We need the screw-head half of a toy robot's lower leg; the other half has the pilot holes. Datum is the knee, x toward the foot, y outward, seam at z 0.

Trapped between the halves, each 3.2 mm thick:
- the thigh, at right angles toward −y, with a 16 mm round end and a 6.0 mm hole at the knee, and edge corners at (12.5, −17.2), (5.3, −8.4), (−8.9, −3.1); the knee must not turn on it
- a strut, 4.8 mm wide, at 51.5° to the shin, running toward −y and back toward the knee from its 7.6 mm eye (hole 4.7) at x 57
- a rubber foot's tongue, 4.2 mm wide, its eye (hole 4.5) at x 97; its body starts at x 104, 10.4 mm square.

Screws: 2.6 × 12 at the knee, 2.2 × 10 at 57 and 97. A round cover with a 17.3 mm spigot, 1.8 deep, goes over the knee; the screw's head, 4.9 mm across and 2.16 high, shows in a 6 mm hole through it. The foot takes 9 N, or 21 N sideways. Spiny insect look. 1.2 million a year.

Three pieces have to be caught without extra fasteners, so the leg is a shell split along its plane, and this half closes the sandwich. ABS gives the finish and takes the cement for the cover.

The shell is 5.4 mm deep with 1.8 mm walls and tapers toward the foot. The knee drum is 21 mm across. Its wall is cut to the thigh's outline with 0.15 mm of play, so the thigh's edges stop the knee from turning and the screw only clamps.

Posts of about 4.5 mm at x 57 and 97 pass through the eyes of strut and foot, so these pull on posts and not on screw threads. The 2.2 mm screws' heads lie sunk in raised collars. The knee screw's head sits in a 2 mm recess and stands 0.16 mm out of it, inside the cover's 6 mm hole, so it clears the cover but stays in view.

Seven arrow-shaped spines stand on the outside. Their sides slope at 35°, so they leave the mould with the shell and need no slide.

The part in FreeCAD (millimetres):

```python
"""Shin near."""

import math
import FreeCAD as App
import Part
from FreeCAD import Vector

WALL = 1.8  # of shells and cases
DRAFT = 1.0
CLEAR = 2.9  # holes for 2.6 mm tapping screws
SMALL_CLEAR = 2.5  # for 2.2 mm ones
BOSS = 5.8
HIP_Z = 93
KNEE, FOOT_TIP = (70, 16), (95, -HIP_Z)
KNEE_D = 21
KNEE_HALF = 7.5
WEB_HALF = 1.6
THIGH_WEB = [(11.6, -9.5), (17.5, -9.5), (19.5, -3.5), (27, -7), (35, -10), (56, 0), (63, 9), (65, 24), (20, 14.6), (12.6, 14.6)]
SHIN = [(6, -7), (19, -10.5), (60, -7.6), (100, -5.6), (104, -5.2), (104, 5.2), (100, 5.6), (60, 7.2), (20, 9.2), (2, 9.8)]  # along the shin from the knee, and across it
SHIN_HALF, SHIN_TEETH, TOOTH_HIGH = 5.4, (17, 26.5, 36, 45.5, 68, 77, 86), 8
STRUT_AT, FOOT_SCREW_AT = 57, 97
SHIN_SEAT = 4.8


def polar(r, angle, about=(0, 0)):
    return about[0] + r * math.cos(math.radians(angle)), about[1] + r * math.sin(math.radians(angle))


def bearing(a, b):
    """The direction from a to b, in degrees."""
    return math.degrees(math.atan2(b[1] - a[1], b[0] - a[0]))


def lean(height, draft=DRAFT):
    return abs(height) * math.tan(math.radians(draft))


def post(at, d, z0, z1, draft=DRAFT):
    """A round post, d across at z0, that tapers toward z1."""
    return Part.makeCone(d / 2, d / 2 - lean(z1 - z0, draft), abs(z1 - z0), Vector(*at, z0), Vector(0, 0, z1 - z0))


def hole(at, d, z0, z1):
    return Part.makeCylinder(d / 2, z1 - z0, Vector(*at, z0))


def sunk(at, seat, mouth, floor, head, shank):
    """The hole for a screw whose head lies sunk at height seat, and comes from mouth."""
    room = Part.makeCone(head / 2, head / 2 + lean(mouth - seat), mouth - seat, Vector(*at, seat))
    return hole(at, shank, seat - floor, seat).fuse(room)


def inset(points, by):
    """The polygon with each side moved inward."""
    ring = list(zip(points[-1:] + points[:-1], points, points[1:] + points[:1]))
    hand = math.copysign(1, sum(a[0] * b[1] - b[0] * a[1] for a, b, _ in ring))
    out = []
    for a, b, c in ring:
        n, m = (Vector(p[1] - q[1], q[0] - p[0], 0).normalize() * hand for p, q in ((a, b), (b, c)))
        step = (n + m) * (by / (1 + n.dot(m)))
        out.append((b[0] + step.x, b[1] + step.y))
    return out


def polygon(corners):
    return Part.Face(Part.makePolygon([*corners, corners[0]]))


def slab(points, z0, z1, draft=DRAFT, by=0.0):
    """A drafted extrusion: the outline, moved inward by `by`, lies at z0 and tapers toward z1."""
    foot = [Vector(x, y, z0) for x, y in inset(points, by)]
    top = [Vector(x, y, z1) for x, y in inset(points, by + lean(z1 - z0, draft))]
    sides = [polygon([foot[k - 1], foot[k], top[k], top[k - 1]]) for k in range(len(foot))]
    solid = Part.Solid(Part.Shell([polygon(foot), polygon(top), *sides]))
    if solid.Volume < 0:
        solid.reverse()
    return solid


def prism(points, z0, z1):
    return polygon([Vector(x, y, z0) for x, y in points]).extrude(Vector(0, 0, z1 - z0))


def rect(x0, y0, x1, y1):
    return [(x0, y0), (x1, y0), (x1, y1), (x0, y1)]


def strip(a, b, wide):
    """The outline of a rib or slot from a to b."""
    way = bearing(a, b)
    return [polar(wide / 2, way + turn, end) for end, turn in ((a, 90), (a, -90), (b, -90), (b, 90))]


SHIN_WAY, SHIN_LONG = bearing(KNEE, FOOT_TIP), math.dist(KNEE, FOOT_TIP)
STRUT_EYE = polar(STRUT_AT, SHIN_WAY, KNEE)
STRUT_WAY = bearing((0, 0), STRUT_EYE)


def shin_room(wall):
    return slab(SHIN, 0, SHIN_HALF - wall, 16, wall).fuse(post((0, 0), KNEE_D - 2 * wall, 0, KNEE_HALF - 2 - wall))


def shin_half():
    """x runs from the knee to the foot."""
    thigh = App.Placement(Vector(*KNEE, 0), App.Rotation(Vector(0, 0, 1), SHIN_WAY)).inverse()
    strut = STRUT_WAY - SHIN_WAY
    shin = slab(SHIN, 0, SHIN_HALF, 16).fuse(post((0, 0), KNEE_D, 0, KNEE_HALF)).removeSplitter()
    for at in SHIN_TEETH:
        wide = 6.2 - at * 0.024
        tooth = [(at - 3.4, -wide), (at + 1.6, -wide), (at + 4.4, 0), (at + 1.6, wide), (at - 3.4, wide)]
        shin = shin.fuse(slab(tooth, SHIN_HALF - 1, TOOTH_HIGH - at * 0.008, 35))
    shin = shin.removeSplitter()
    shin = shin.cut(shin_room(WALL))
    shin = shin.cut(hole((0, 0), KNEE_D - 3.6, KNEE_HALF - 2, KNEE_HALF + 1))
    shin = shin.cut(prism(inset(THIGH_WEB, -0.15), -1, WEB_HALF + 0.05).transformed(thigh.toMatrix()))
    shin = shin.cut(prism(strip((STRUT_AT, 0), polar(-14, strut, (STRUT_AT, 0)), 5.2), -1, WEB_HALF + 0.05))
    shin = shin.cut(prism(rect(FOOT_SCREW_AT, -2.2, SHIN_LONG, 2.2), -1, WEB_HALF))
    shin = shin.fuse(post((0, 0), BOSS, KNEE_HALF - 3, 0)).removeSplitter()
    for at in (STRUT_AT, FOOT_SCREW_AT):
        shin = shin.fuse(post((at, 0), 4.6, SHIN_HALF - 1, 0))
        shin = shin.fuse(post((at, 0), 7.8 if at == STRUT_AT else 7.2, SHIN_HALF - 1, 7, 12)).removeSplitter()
        shin = shin.cut(sunk((at, 0), SHIN_SEAT, 9, floor=5.4, head=4.6, shank=SMALL_CLEAR))
    shin = shin.cut(hole((0, 0), CLEAR, -1, KNEE_HALF))
    return shin.removeSplitter()


result = shin_half()
Part.show(result)
```
